Three AA cells (LR6, at most 14.5 x 50.5 mm) power a pupils' robot and hang under its controller. Design their box. Datum: the middle of its top, against the controller, with x to the rear.

The controller has 6.4 mm square sockets, 8.3 deep, at x = -29 and -9, y = ±15. Cells and box swing over other parts, which reach up to 30 mm below the datum.

Sheet contacts, 8 mm wide and 0.25 thick, clip over a wall with a 1.44 mm gap. Springs on the minus contacts are 4.3 mm long when fitted. The cells are wired in series, and a reversed cell must make no contact. Two 1.4 mm wires leave at the front.

A lid 1.6 mm thick closes the underside. Its two M2 x 8 screws are opened often, by children with a screwdriver. Each sits in a boss on the lid, 6.4 mm wide, that reaches 2.4 mm into the box; its head bears 1.2 mm above the lid's inner face, and a nylon washer, 4 mm wide and 0.4 thick, keeps it in the lid. The cells weigh 69 g together. We build 20,000 a year.

Lying side by side at 16.5 mm pitch, the cells give a flat box: 68 x 56 mm, and 22 high with the lid, 8 mm clear of what passes below. Four hollow studs on top press into the controller, so no tool is needed there. ABS suits their grip.

Inside, two walls 1.5 mm thick stand 55.1 mm apart, and the contacts clip over them. Beside each contact two ribs stand about 0.6 mm proud of it. A plus pip reaches between them; the flat end of a reversed cell stops on them. Raised + and - signs under each cell show the right way.

Cradles of 14.6 mm take the largest cell. Screws cut into plastic would soon strip with frequent opening, so the posts have bores for brass M2 inserts. The wire notches are 0.2 mm narrower than the wires and take a pull on them.

The inside opens downward and the studs point up, so the box needs no slides.

CAD program (CadQuery, mm):

```python
"""Battery box."""

import math
import cadquery as cq

DRAFT = 0.55
SOCKET = 6.4
GRIP = 0.05                     # a stud is this much larger than its socket
STUD = SOCKET + GRIP
STUD_LONG = 8
STUD_HOLLOW = 4
LAND = 2.8                      # the root of a stud is straight for this length
STUD_NOSE, NOSE = 0.8, 6
SHELL = 1.2
CLEAR = 2.4
PINCH = 0.2                                             # a notch is this much narrower than its lead, and takes a pull on it
CASE_CORNER = 3
CASE_EDGE = 1
CASE_DRAFT = 1
BATTERY_STUDS = [(x, y) for x in (45, 65) for y in (-15, 15)]
BOX_X, BOX_LONG, BOX_WIDE, BOX_HIGH, BOX_WALL = 74, 68, 56, 22, 1.6
CELL_D, CELL_LONG, CELL_PITCH, CELL_Z = 14.3, 50.3, 16.5, -9.2          # IEC LR6 (AA)
BAY_WALL, BAY_WIDE, BAY_TOP, CRADLE_X = 1.5, 46, -20.05, 14
GUIDE, POLE, POLE_X = 1.8, (5, 1, 0.25), 20     # ribs beside each contact; the raised + and - under each cell
LID_SCREWS, LID_POST, LID_BOSS = [(s * 29.5, s * CELL_PITCH / 2) for s in (-1, 1)], 6.7, 6.4
INSERT = (3, 4)
INSERT_Z = -14.2
RETAINER = (4, 0.4)             # a nylon washer on its thread keeps each screw in the lid
WIRE, WIRE_Y = 1.4, 22
STRIP = 0.25
CONTACT_WIDE = 8
SPRING_FITTED = 4.3
BAY = CELL_LONG + SPRING_FITTED + 2 * STRIP     # between the walls, on the cells' axis


def pads(places, long, wide, z0, z1, angle=DRAFT):
    """Rectangular blocks, long x wide at height z0, drawn to z1 and narrowing on the way."""
    return (
        cq.Workplane("XY", origin=(0, 0, z0))
        .pushPoints(places)
        .rect(long, wide)
        .extrude(z1 - z0, taper=angle)
    )


def posts(places, d, z0, z1, angle=DRAFT):
    """Round posts or holes with draft, d across at z0."""
    return (
        cq.Workplane("XY", origin=(0, 0, z0))
        .pushPoints(places)
        .circle(d / 2)
        .extrude(z1 - z0, taper=angle)
    )


def stud():
    """A hollow square stud on z = 0: a land and a drafted shank that grip, and a tapered nose."""
    nose = STUD_LONG - STUD_NOSE
    shank = STUD - 2 * (nose - LAND) * math.tan(math.radians(DRAFT))
    nose_angle = math.degrees(math.atan((shank - NOSE) / 2 / STUD_NOSE))
    return (
        cq.Workplane("XY")
        .rect(STUD, STUD)
        .extrude(LAND)
        .union(pads([(0, 0)], STUD, STUD, LAND, nose))
        .union(pads([(0, 0)], shank, shank, nose, STUD_LONG, nose_angle))
        .cut(pads([(0, 0)], STUD_HOLLOW, STUD_HOLLOW, STUD_LONG, 0, 1))
    )


LID_Z = BOX_WALL - BOX_HIGH
CELL_YS, MINUS_ENDS = (-CELL_PITCH, 0, CELL_PITCH), (1, -1, 1)
SLOPE = math.tan(math.radians(DRAFT))
WALL_X = (BAY + BAY_WALL) / 2 + (CELL_Z - BAY_TOP) * SLOPE


def box_body(top, inset=0):
    """The drafted outline of the box, from the lid up to top."""
    outline = (
        cq.Sketch()
        .rect(BOX_LONG - 2 * inset, BOX_WIDE - 2 * inset)
        .vertices()
        .fillet(max(CASE_CORNER - inset, 1))
    )
    return (
        cq.Workplane("XY", origin=(0, 0, LID_Z))
        .placeSketch(outline)
        .extrude(top - LID_Z, taper=CASE_DRAFT)
    )


def wire_notches():
    return (
        cq.Workplane("XY", origin=(-BOX_LONG / 2 - 1, 0, LID_Z))
        .pushPoints([(0, -WIRE_Y), (0, WIRE_Y)])
        .box(BOX_WALL + 1.5, WIRE - PINCH, 2.8, centered=(False, True, False))
    )


box = box_body(0).faces(">Z").edges().fillet(CASE_EDGE)
box = box.cut(box_body(-BOX_WALL, BOX_WALL))

for end in (-1, 1):
    # the contacts sit astride these walls
    wall = BAY_WALL + 2 * (-BOX_WALL - BAY_TOP) * SLOPE
    box = box.union(pads([(end * WALL_X, 0)], wall, BAY_WIDE, -BOX_WALL, BAY_TOP))
    # and between these ribs, which stand proud of them: only a cell's pip reaches a plus contact, and a reversed cell stays dead
    guides = [(end * BAY / 2, y + side * (CONTACT_WIDE / 2 + 0.8)) for y in CELL_YS for side in (-1, 1)]
    box = box.union(pads(guides, GUIDE, SHELL + 0.1, -BOX_WALL, BAY_TOP))
    box = box.union(pads([(end * CRADLE_X, 0)], SHELL, BOX_WIDE - 2 * BOX_WALL, -BOX_WALL, CELL_Z + 1))
    box = box.union(pads([(0, end * CELL_PITCH / 2)], 2 * CRADLE_X + 10, SHELL, -BOX_WALL, CELL_Z - 4))

# cradles
cells = (
    cq.Workplane("YZ", origin=(0, 0, CELL_Z))
    .pushPoints([(y, 0) for y in CELL_YS])
    .circle(CELL_D / 2 + 0.15)
    .extrude(CELL_LONG / 2, both=True)
)
box = box.cut(cells)

uprights = [(side * POLE_X, y) for y in CELL_YS for side in (-1, 1)]
crossbars = [(-end * POLE_X, y) for y, end in zip(CELL_YS, MINUS_ENDS)]
poles = pads(uprights, POLE[1], POLE[0], -BOX_WALL, -BOX_WALL - POLE[2], 0).union(
    pads(crossbars, POLE[0], POLE[1], -BOX_WALL, -BOX_WALL - POLE[2], 0)
)
box = box.union(poles)

box = box.union(posts(LID_SCREWS, LID_POST, -BOX_WALL, LID_Z + 2 * SHELL))
webs = [(x + math.copysign(2, x), y) for x, y in LID_SCREWS]
box = box.union(pads(webs, 3.4, 5, -BOX_WALL, LID_Z + 2 * SHELL))
box = (
    box.cut(posts(LID_SCREWS, LID_BOSS + 0.1, LID_Z, LID_Z + 2 * SHELL, 0))
    .cut(posts(LID_SCREWS, RETAINER[0] + 0.5, LID_Z + 2 * SHELL, INSERT_Z))
    .cut(posts(LID_SCREWS, INSERT[0], INSERT_Z, INSERT_Z + INSERT[1] + 1))
    .cut(posts(LID_SCREWS, CLEAR, INSERT_Z + INSERT[1], -2 * BOX_WALL))
    .cut(wire_notches())
)

for x, y in BATTERY_STUDS:
    box = box.union(stud().translate((x - BOX_X, y, 0)))

result = box
```
